Once the screed has set, this piece ties one end of a shower channel into it, so that pulling out the trap does not work the channel loose. It is clamped under a plate on an M5 stud, the datum, by a 15 mm washer and a nut. Another washer of that size sits on a stud 23 mm inward, with a sleeve 20 mm to either side of that stud. Outward, the trough ends at 20.5 mm and the channel's rim at 37 mm, well above. The pull is about 10 N upward at each end. It stays wet for the life of the floor. Two a set makes 60,000 a year.

Permanent damp in cement calls for stainless 304. Strip 18 mm wide and 0.9 mm thick is pierced, cranked and cropped in a progressive die, with the strip's own width as the part's, so only the ends are cut.

The piece reaches 52 mm outward, past the channel's rim, where screed can be packed round it. After 18 mm of flat, clear of the washer, it slopes down at 30° and runs on 7 mm lower, so that screed lies over the tail and would have to lift with it. Inward it stops at 9 mm, 6.5 mm short of the next washer.

Even with no screed under the flat, 10 N at the middle of the tail acts 34 mm from the washer's edge: 340 Nmm on 2.5 mm³, about 140 MPa, below yield. The holes are 5.5 mm, one for the stud and one in the tail that fills with screed. Corners are rounded by 2 mm.

The model, in CadQuery:

```python
"""Anchor strap. Anchors the channel in the screed; the stud's hole is at the origin."""

import math

import cadquery as cq

SHEET = 0.91
BEND_R = 2
STUD_HOLE = 5.5
STRAP_W, STRAP_END, STRAP_FLAT, STRAP_RAMP, STRAP_TAIL, STRAP_BEND, STRAP_CORNER = 18, 9, 18, 14, 22, 30, 2

ramp_x = STRAP_FLAT + STRAP_RAMP * math.cos(math.radians(STRAP_BEND))
ramp_z = -STRAP_RAMP * math.sin(math.radians(STRAP_BEND))  # underside of the tail
end = ramp_x + STRAP_TAIL
miter = SHEET / 2 * math.tan(math.radians(STRAP_BEND / 2))

# sharp corners of the bends, in the side view
upper_top = (STRAP_FLAT + miter, SHEET)
upper_bottom = (STRAP_FLAT - miter, 0)
lower_top = (ramp_x + miter, ramp_z + SHEET)
lower_bottom = (ramp_x - miter, ramp_z)


def bend_edge(point):
    return cq.selectors.NearestToPointSelector((point[0], 0, point[1]))


strap = (
    cq.Workplane("XZ")
    .polyline([
        (-STRAP_END, 0),
        upper_bottom,
        lower_bottom,
        (end, ramp_z),
        (end, ramp_z + SHEET),
        lower_top,
        upper_top,
        (-STRAP_END, SHEET),
    ])
    .close()
    .extrude(STRAP_W / 2, both=True)
    .edges("|Z")
    .fillet(STRAP_CORNER)
    .edges(bend_edge(upper_bottom) + bend_edge(lower_top))
    .fillet(BEND_R)
    .edges(bend_edge(upper_top) + bend_edge(lower_bottom))
    .fillet(BEND_R + SHEET)
    .faces(">Z")
    .workplane(origin=(0, 0, 0))
    .pushPoints([(0, 0), (end - STRAP_END, 0)])
    .hole(STUD_HOLE)
)

result = strap
```
